Over the gears of a robot's spinning mop goes a part that closes their case, carries the motor and guides the top of the mop's gear; the line takes 600,000 a year. From the spindle's axis and the joint with the case, the gear's hub is 18.5 mm across, tapers 0.6 degrees a side and ends 18.1 mm up, its 20.6 mm shoulder runs 0.1 mm below the joint, and a screw inside it, 11 mm across, rises to 33.3 mm when the mop lifts. The motor, 25 mm across with a 0.4 mm chamfer round its face, stands upright 24 mm away, with a 7 mm boss and M3 threads 8.5 mm to each side, square to the line between the axes, to be reached by 5 mm screws from below. The case opens in two circles of 17.63 mm radius round the spindle and 11.93 mm round the motor, with 2.2 mm screws 15.9 mm toward the motor and 16.2 mm to each side. Tooth forces reach 38 N at 185 rpm, and the air is damp.

The gear needs a bearing, and the rising screw needs a room above it, so one closed tower does both. Its bore tapers with the gear's hub and leaves about 0.11 mm round it. It is 33.5 mm deep, which clears the raised screw by 0.2 mm and keeps water out.

The motor limits the tower's outside: 24 − 12.5 leaves 11.5 mm, and the tower's foot has a radius of 11.25 mm. That still gives a wall of 1.9 mm. PA6-GF30 stands the 38 N from the teeth and the rubbing of the hub.

The plate is 2 mm thick, so the motor's 5 mm screws enter by 3 mm. The edge of the tower's bore takes the gear's shoulder and with it the upward push of the mop. Two curved spigots, 1.2 mm deep, enter the case's opening with about 0.13 mm of play, so the cover keeps its place on the case before the two screws are tightened. Motor and spindle keep their distance without them, as the cover holds both. A fillet of 0.8 mm strengthens the tower's foot. It widens the foot to 11.87 mm at the plate, where the motor's chamfer leaves 24 − 12.1 = 11.9 mm; a motor with a sharp edge would stand on the fillet. Those 0.03 mm are too few, as the motor's boss can shift by 0.05 mm in its 7.1 mm hole. The fillet must shrink to 0.6 mm: it then ends at 11.69 mm and leaves 0.2 mm.

The part in build123d (millimetres):

```python
"""Mop case cover. The spindle's axis is at x = 45, y = 0, and the joint with the case at z = 32.4; z points up."""

import math
from build123d import *

def polar(r, angle, at=(0, 0)):
    return at[0] + r * math.cos(math.radians(angle)), at[1] + r * math.sin(math.radians(angle))


def turned(point, angle, at=(0, 0)):
    return polar(point[1], angle + 90, polar(point[0], angle, at))


def bearing_of(a, b):
    return math.degrees(math.atan2(b[1] - a[1], b[0] - a[0]))


def shift_of(teeth):
    return PINION_SHIFT if teeth < 17 else 0


def tip(gear):
    return gear[0] * (gear[1] / 2 + 1 + shift_of(gear[1]))


def apart(a, b):
    return a[0] * ((a[1] + b[1]) / 2 + shift_of(a[1]) + shift_of(b[1]))


SIDES, O = (1, -1), (0, 0)  # left, right
DRAFT = 0.6
WALL, THIN = 2, 1.6
CORNER, THIN_CORNER = WALL / 2, THIN / 2  # inside radii where walls meet
BIG, SMALL = 2.9, 2.2  # thread-forming screws, ISO 7049
CLEAR = {BIG: 3.2, SMALL: 2.5}
BOSS = {BIG: 3, SMALL: 2.4}
BODY_R = 174.6
PINION_SHIFT = 0.3
MOP_PINION = (0.8, 20)
MOP_GEAR = (0.8, 40)
GEAR_ROOM = 0.7
FACE_25 = (7, 8.5, 3)
MOP_ARM = 45
SPINDLE_AT = (MOP_ARM, 0)
MOP_MOTOR_ANGLE = 230
MOP_MOTOR_AT = polar(apart(MOP_PINION, MOP_GEAR), MOP_MOTOR_ANGLE, SPINDLE_AT)
MOP_SEAM = 32.4
MOP_LID = 34.4
MOP_TOWER = 67.5
MOP_SCREWS = [(22.4, -1.8), (47.2, -22.6)]


def disc(r, at=O):
    return Sketch([Face(Wire.make_circle(r, Plane((*at, 0))))])


def discs(r, places):
    return Sketch([disc(r, at).face() for at in places])


def arc(r, a0, a1, at=O):
    return Edge.make_three_point_arc(*(polar(r, a, at) for a in (a0, (a0 + a1) / 2, a1)))


def hull(*circles, grow=0):
    """The outline that a band takes round circles (centre, radius)."""
    circles, runs = [(c, r + grow) for c, r in circles], []
    for a, ra in circles:
        for b, rb in circles:
            if math.dist(a, b) > abs(ra - rb):
                out = (bearing_of(a, b) - math.degrees(math.acos((ra - rb) / math.dist(a, b)))) % 360
                if all(turned(c, -out)[0] + r <= turned(a, -out)[0] + ra + 1e-6 for c, r in circles):
                    runs.append((out, a, ra, b, rb))
    runs.sort()
    edges = []
    for (out, a, ra, b, rb), after in zip(runs, runs[1:] + runs[:1]):
        edges += [Edge.make_line(polar(ra, out, a), polar(rb, out, b)), arc(rb, out, out + (after[0] - out) % 360, b)]
    return Sketch([Face(Wire(edges))])


def fan(r0, r1, a0, a1, at=O):
    sides = [Edge.make_line(polar(r0, a, at), polar(r1, a, at)) for a in (a0, a1)]
    return Sketch([Face(Wire([arc(r1, a0, a1, at), sides[1], *([arc(r0, a1, a0, at)] if r0 else []), sides[0]]))])


def prism(sketch, z0, z1, lean=DRAFT, on=Plane.XY):
    """The sketch, true at z0, drawn to z1 with its sides leaning in."""
    solids = extrude(Pos(0, 0, z0) * sketch, abs(z1 - z0), dir=(0, 0, z1 - z0), clean=False, mode=Mode.PRIVATE).solids()
    if lean:
        neutral = Plane((0, 0, z0), z_dir=(0, 0, z1 - z0))
        solids = [s.draft([f for f in s.faces() if abs(f.normal_at().Z) < 0.5], neutral, lean) for s in solids]
    return Part([on * s for s in solids])


def pad(sketch, z0, z1, lean=DRAFT, on=Plane.XY):
    add(prism(sketch, z0, z1, lean, on))


def plate(sketch, z0, z1, on=Plane.XY):
    add(prism(sketch, z0, z1, 0, on))


def pocket(sketch, mouth, floor, lean=DRAFT, on=Plane.XY):
    add(prism(sketch, mouth, floor, lean, on), mode=Mode.SUBTRACT)


def level(body, z):
    """The body's edges that lie at that height."""
    return [edge for edge in body.edges() if all(abs(edge.position_at(f).Z - z) < 0.001 for f in (0, 0.5, 1))]


def rounded(body, z, r=CORNER):
    return Part([solid.fillet(r, level(solid, z)) for solid in body.solids()])


def round_pocket(sketch, mouth, floor, r=CORNER, lean=DRAFT):
    """A pocket with a radius round its floor."""
    add(rounded(prism(sketch, mouth, floor, lean), floor, r), mode=Mode.SUBTRACT)


def rooted(sketch, z0, z1, r=CORNER, lean=DRAFT):
    """A drafted prism with a fillet round its root, which runs out just under the floor that it stands on."""
    sunk = z0 - math.copysign(0.02, z1 - z0)
    floor = lambda z: prism(disc(2 * BODY_R), z, 2 * z0 - z1, 0)
    body = (prism(sketch, sunk, z1, lean) + floor(sunk)).solid()
    return body.fillet(r, [edge for edge in level(body, sunk) if edge.position_at(0).length < 1.5 * BODY_R]) - floor(z0)


def cut(sketch, z0, z1, on=Plane.XY):
    pocket(sketch, z0, z1, 0, on)


def holes(d, places, z0, z1, on=Plane.XY):
    cut(discs(d / 2, places), z0, z1, on)


def either_side(at, reach, angle):
    return [polar(s * reach, angle + 90, at) for s in SIDES]


def motor_seat(at, angle, face, z0, z1):
    boss, reach, screw = face
    holes(boss + 0.1, [at], z0, z1)
    holes(screw + 0.3, either_side(at, reach, angle), z0, z1)


MOP_ROOMS = [(SPINDLE_AT, tip(MOP_GEAR) + GEAR_ROOM), (MOP_MOTOR_AT, 11.8)]
MOP_HUB_R = 9.3


def mop_outline():
    return hull(*MOP_ROOMS, grow=1.8) + [disc(BOSS[SMALL] + 0.5, at) for at in MOP_SCREWS]


with BuildPart() as cover:
    plate(mop_outline(), MOP_SEAM, MOP_LID)
    spigots = [fan(r - 1.2, r, way - half, way + half, at) for (at, r), way, half in zip(MOP_ROOMS, (MOP_MOTOR_ANGLE - 180, MOP_MOTOR_ANGLE), (70, 45))]
    pad(Sketch() + spigots, MOP_SEAM, MOP_SEAM - 1.2, 5)  # they enter the case
    add(rooted(disc(MOP_HUB_R + 1.95, SPINDLE_AT), MOP_LID, MOP_TOWER, THIN_CORNER))
    round_pocket(disc(MOP_HUB_R + 0.08, SPINDLE_AT), MOP_SEAM, MOP_TOWER - THIN, THIN_CORNER)
    motor_seat(MOP_MOTOR_AT, MOP_MOTOR_ANGLE, FACE_25, MOP_SEAM, MOP_LID)
    holes(CLEAR[SMALL], MOP_SCREWS, MOP_SEAM, MOP_LID)

result = cover.part
```
